- Last gear of a 0.2 kW reducer: it drives the output shaft at 70 rpm, either way, with 23.5 N m.
- Datum: rear face of the front bearing's inner ring; distances rearward.
- Mating pinion: 11 teeth, normal module 1, left-hand helix 10.5°, profile shift +0.3, centres 30 mm, teeth from 2 to 24. The wheel must turn 48/11 times slower.
- Shaft: 22 mm seat, from 0.5 to a collar at 22; key 6 x 6 x 14, centred at 12.
- Front bearing: inner ring 27 mm outside, to be held by the wheel; outer ring 35 mm inside, not to be touched.
- Housing leaves 54 mm across.
- Runs in grease for the life of the unit.
- 12,000 a year.

The pinion fixes module, helix and 48 teeth; face width, steel and hub are open. The tooth force is 23.5 N m / 24.4 mm = 963 N. Over a 20 mm face I estimate 900 MPa on the flanks, and 1,200 MPa with a load factor of 1.8. Through-hardened steel would pit at that, so the wheel is 16MnCr5: turned from bar, broached, hobbed and case-hardened, with the bore ground last.

A shift of -0.3 balances the pinion's and keeps the centres at 30 mm. The tips end at 50.1 mm, about 2 mm inside the housing. The body is a solid disc, with some 9 mm between keyway and tooth roots.

A hub 32 mm across and 2 mm long presses on the bearing's inner ring and stays clear of the outer one. The bore is 0.03 mm smaller than the shaft, with a lead-in at both ends for pressing.

The model, in build123d:

```python
"""Output wheel."""

from collections import namedtuple
from math import acos, atan, cos, degrees, pi, radians, sin, tan
from build123d import *

UP = (Align.CENTER, Align.CENTER, Align.MIN)
TIGHT = 0.03
LEAD_IN = (0.4, 1.1)
Key = namedtuple("Key", "b length shaft hub")  # DIN 6885 A: width, length, depth in shaft and in hub
WHEEL_KEY = Key(6, 14, 3.5, 2.8)
Gear = namedtuple("Gear", "module teeth shift helix width")
CENTRES, PRESSURE_ANGLE, BACKLASH = 30, 20, 0.05
ADDENDUM, DEDENDUM = 0.95, 1.25  # in modules; the shortened tips keep a land of over 0.4 module for hardening
HELIX_2 = degrees(acos((11 + 48) / 2 / CENTRES))
WHEEL_2 = Gear(1, 48, -0.3, HELIX_2, 20)
OUT_HUB_D = 32
OUT_HUB_L = 2
WHEEL_SEAT_D = 22


def on_circle(d, angle):
    return d / 2 * cos(radians(angle)), d / 2 * sin(radians(angle))


def turned(*outline):
    """A solid of revolution about z from corners (r, z), or (r, z, radius) where they are rounded."""
    with BuildPart() as solid:
        with BuildSketch(Plane.XZ):
            add(rounded(outline))
        revolve(axis=Axis.Z)
    return solid.part


def rounded(outline):
    with BuildSketch() as face:
        with BuildLine():
            Polyline(*[p[:2] for p in outline], close=True)
        make_face()
        for x, y, radius in (p for p in outline if len(p) == 3):
            fillet(face.vertices().sort_by_distance((x, y))[0], radius)
    return face.sketch


def bored(d, mouth, floor, lead_in=LEAD_IN):
    """The outline of a seat, from the lead-in at its mouth to its floor."""
    c, run = lead_in
    return [(d / 2 + c, mouth), (d / 2, mouth + (run if floor > mouth else -run)), (d / 2, floor)]


def shaft(outline):
    return turned((0, outline[0][1]), *outline, (0, outline[-1][1]))


def keyed_bore(key, d, length, taper=0):
    with BuildPart() as cut:
        with BuildSketch():
            Circle(d / 2)
            Rectangle(d / 2 + key.hub, key.b, align=(Align.MIN, Align.CENTER))
        extrude(amount=length)
        if taper:
            draft(cut.faces().filter_by(Axis.Z, reverse=True), Plane.XY, taper)
    return cut.part


def tip_d(gear):
    return gear.module * (gear.teeth / cos(radians(gear.helix)) + 2 * (ADDENDUM + gear.shift))


def toothed(gear):
    """Helical involute teeth from z = 0, where a tooth points along x."""
    helix, normal = radians(gear.helix), radians(PRESSURE_ANGLE)
    pitch, across = gear.module * gear.teeth / cos(helix), atan(tan(normal) / cos(helix))
    base, tip = pitch * cos(across), tip_d(gear)
    root, step = tip - 2 * (ADDENDUM + DEDENDUM) * gear.module, 360 / gear.teeth

    def half(d):
        roll = acos(min(base / d, 1))
        return degrees((pi / 2 + 2 * gear.shift * tan(normal)) / gear.teeth - BACKLASH / pitch + tan(across) - across - tan(roll) + roll)

    flank = [root + (tip - root) * i / 4 for i in range(5)]
    with BuildSketch() as section:
        with BuildLine():
            for a in (step * i for i in range(gear.teeth)):
                rise = Spline(*[on_circle(d, a - half(d)) for d in flank])
                fall = Spline(*[on_circle(d, a + half(d)) for d in flank])
                ThreePointArc(rise @ 1, on_circle(tip, a), fall @ 1)
                ThreePointArc(fall @ 0, on_circle(root, a + step / 2), on_circle(root, a + step - half(root)))
        make_face()
    return Solid.extrude_linear_with_rotation(section.face(), (0, 0, 0), (0, 0, gear.width), degrees(2 * gear.width * tan(helix) / pitch))


gear = WHEEL_2
hub_d = OUT_HUB_D
hub_l = OUT_HUB_L
bore = WHEEL_SEAT_D - TIGHT
key = WHEEL_KEY

length = hub_l + gear.width
with BuildPart() as part:
    Cylinder(hub_d / 2, hub_l, align=UP)
    with Locations((0, 0, hub_l)):
        add(toothed(gear))
    add([keyed_bore(key, bore, length), shaft(bored(bore, 0, length)), shaft(bored(bore, length, 0))], mode=Mode.SUBTRACT)

result = part.part
```
